A drive wheel is keyed on a shaft and has to be kept from sliding off. This part sits under the screw in the shaft's end.

- Shaft: 17 mm diameter, with a 20 mm shoulder behind the hub, which the screw clamps the hub against, and an M6 thread 14 mm deep in its end. The end lies 0.5 mm below the face of the wheel's hub.
- Hub: flat face 36 mm across, bore 17 mm, with a 5 mm wide keyway that reaches 10.8 mm from the axis.
- The M6 cap screw has a 10 mm head, 6 mm high, and is tightened to about 9 kN.
- Side load from the wheel: up to 300 N, either way. The key carries the torque.
- This part and the screw's head together may stand 12 mm out from the hub's face.
- Wet floors. Twenty a year.

The 300 N from the wheel is small; the screw's own 9 kN is what sizes this washer. The head presses near the hole and the hub holds at its bore, so the ring tries to dish into the 0.5 mm gap over the shaft.

The levers differ by 8.5 - 4.15 = 4.35 mm, which gives 9,000 x 4.35/2π = 6,230 N mm on the ring's section. At 5 mm thick it takes 235 x 9.7 x 5²/4 = 14,200 N mm to yield that section right through. At 3 mm it takes only 5,100, and the washer would cup.

The outside is 26 mm, which reaches 2 mm past the keyway and stays well inside the hub's face. The hole is 6.6 mm for the M6. With the head, the stack is 11 mm high. It is laser-cut from plate, tumbled and zinc-plated against the wet.

The part in CadQuery (millimetres):

```python
"""Wheel washer."""

import cadquery as cq

CLEAR = {2: 2.4, 2.5: 2.9, 3: 3.4, 4: 4.5, 5: 5.5, 6: 6.6, 8: 9, 10: 11, 12: 12.5}
WASHER_R = 13
WASHER_T = 5

result = cq.Workplane("XY").circle(WASHER_R).circle(CLEAR[6] / 2).extrude(WASHER_T)
```
